- Houses the camera on a robot hand's wrist. Datum: the foot of its back's centre; z up, depth forward from the back.
- Its back is screwed to a bracket 25 mm wide, by 2 mm screws at z = 19 and 51. The lead, with a 6.2 x 2.7 mm plug, leaves there at z = 43.4.
- It holds a processor board, 38 x 38 x 1.6 mm with holes 34 mm apart. The lead's socket stands 4 mm behind it, 31.4 mm above its lower edge, and a heat sink reaches 11.2 mm in front. A memory card goes in behind the board from the right edge, 14.5 to 27.7 mm above the board's lower edge.
- Above that comes a level sensor board, 30 x 18 x 1.2 mm, whose M12 lens looks straight up. Its holder reaches 13 mm above the board's underside, and a 16 mm lock ring above it must be turned from outside.
- A lid closes the front; its fixings should not show there.
- Heat: 1.5 W. 20 a year.

Stacking the two boards sets the size: 45 x 72 mm and 24 deep, with 1.5 mm walls and a 2 mm back. It is printed in PLA on that back, so posts and bosses grow upward.

Four posts hold the processor board 5.6 mm from the back. The lead's socket fits behind it, at a window of 8 x 5 mm. A slot in the right wall admits the card.

The sensor board needs no screws. It slides from the front into two rails at z = 56, and the lid then keeps it there. The hole above is 17.5 mm wide, so the 16 mm lock ring lies in it within reach.

The lid's screws come from the back, through four 7 mm bosses at x = ±16.5. There they pass beside the 25 mm bracket, and no screw head shows in front. There is also a shallow notch in the top.

The model, in FreeCAD:

```python
"""Camera case."""

import FreeCAD as App
import Part
from FreeCAD import Vector

TAPPER, PILOT_RUN_OUT = 2, 0.8
SCREW_HOLES = {TAPPER: (4.4, 2.3, 1.6)}
MEDIUM = 6.5
FAR = 60
BOARD_T = 1.6
CASE = (45, 24, 72)
CASE_R = 7.5
CASE_WALL = 1.5
CASE_BACK = 2
LID_T = 1.6
LID_SCREW_X = 16.5
LID_SCREW_Z = (7, 65)
LID_GAP = 0.25
LID_POST = -10
LID_GRIP = 3
CASE_BOSS_D = 7
LENS_Y = -12
LENS_HOLE = 17.5
CARD_SLOT, TOP_NOTCH = ((-5.5, -2.3), (26.5, 39.7)), ((-19, -16.5), (-13, -3), 0.9)
CAMERA_HOLES = 34
CAMERA_BOARD_Z = 31
CAMERA_BOARD_Y = -5.6
CAMERA_POST_D = 4.4
SENSOR_BOARD = (30, 18, 1.2)
SENSOR_Z = 56
SENSOR_RAIL = 1.7
SENSOR_PLAY = 0.15
CAMERA_LEAD_Z = 43.4
CASE_SCREW_Z = (19, 51)
LEAD_WINDOW = (4, (CAMERA_LEAD_Z - 2.5, CAMERA_LEAD_Z + 2.5))

lid_screws = [Vector(s * LID_SCREW_X, LID_POST + LID_GRIP, z) for z in LID_SCREW_Z for s in (-1, 1)]
camera_board_screws = [Vector(s * CAMERA_HOLES / 2, CAMERA_BOARD_Y - BOARD_T, CAMERA_BOARD_Z + t * CAMERA_HOLES / 2) for s in (-1, 1) for t in (-1, 1)]
case_screws = [Vector(0, -CASE_BACK, z) for z in CASE_SCREW_Z]


def block(x, y, z):
    """A box between two limits on each axis; one number stands for that much to each side."""
    limits = [sorted(v) if isinstance(v, tuple) else (-v, v) for v in (x, y, z)]
    return Part.makeBox(*(high - low for low, high in limits), Vector(*(low for low, _ in limits)))


def rod(start, end, d):
    way = Vector(*end) - Vector(*start)
    return Part.makeCylinder(d / 2, way.Length, Vector(*start), way)


def screw_holes(places, way, grip, length, d=TAPPER, sink=FAR):
    """Head recess, clearance hole and pilot hole for tapping screws whose heads bear at these places."""
    recess, clear, pilot = SCREW_HOLES[d]
    holes = []
    for at in places:
        if sink:
            holes.append(Part.makeCylinder(recess / 2, sink, at, way))
        if grip:
            holes.append(Part.makeCylinder(clear / 2, grip, at, way * -1))
        if length:
            holes.append(Part.makeCylinder(pilot / 2, length + PILOT_RUN_OUT, at, way * -1))
    return holes


def case_block(y, inset):
    """The case's rounded outline, carried from y towards the lid."""
    wide, deep, high = CASE
    box = block(wide / 2 - inset, (y - deep, y), (inset, high - inset))
    corners = [e for e in box.Edges if abs(e.CenterOfMass.y - (y - deep / 2)) < 0.01]
    return box.makeFillet(CASE_R - inset, corners)


wide, deep, high = CASE
case = case_block(0, 0).cut(case_block(-CASE_BACK, CASE_WALL))

posts = [rod((at.x, LID_POST, at.z), (at.x, -CASE_BACK, at.z), CASE_BOSS_D) for at in lid_screws]
posts += [rod((at.x, CAMERA_BOARD_Y, at.z), (at.x, -CASE_BACK, at.z), CAMERA_POST_D) for at in camera_board_screws]
rails = [
    block(
        (s * (SENSOR_BOARD[0] / 2 - SENSOR_RAIL), s * (wide - CASE_WALL) / 2),
        (-CASE_BACK, LID_T - deep + LID_GAP),
        (SENSOR_Z - SENSOR_RAIL, SENSOR_Z + SENSOR_BOARD[2] + SENSOR_RAIL),
    )
    for s in (-1, 1)
]
case = case.fuse(posts + rails).removeSplitter()

cuts = [
    block(SENSOR_BOARD[0] / 2 + SENSOR_PLAY, (-FAR, LENS_Y + SENSOR_BOARD[1] / 2), (SENSOR_Z - SENSOR_PLAY, SENSOR_Z + SENSOR_BOARD[2] + SENSOR_PLAY)),
    rod((0, LENS_Y, high - 2 * CASE_WALL), (0, LENS_Y, high), LENS_HOLE),
    block((wide / 2 - 2 * CASE_WALL, FAR), *CARD_SLOT),
    block(*TOP_NOTCH[:2], (high - TOP_NOTCH[2], high)),
    # The camera's lead and its plug pass through here, and on through the bracket.
    block(LEAD_WINDOW[0], (-CASE_BACK, 0), LEAD_WINDOW[1]),
]
cuts += screw_holes(lid_screws, Vector(0, 1, 0), LID_GRIP, 0)
cuts += screw_holes(camera_board_screws, Vector(0, -1, 0), BOARD_T, MEDIUM, sink=0)
cuts += screw_holes(case_screws, Vector(0, -1, 0), CASE_BACK, 0, sink=0)

result = case.cut(cuts).removeSplitter()
Part.show(result)
```
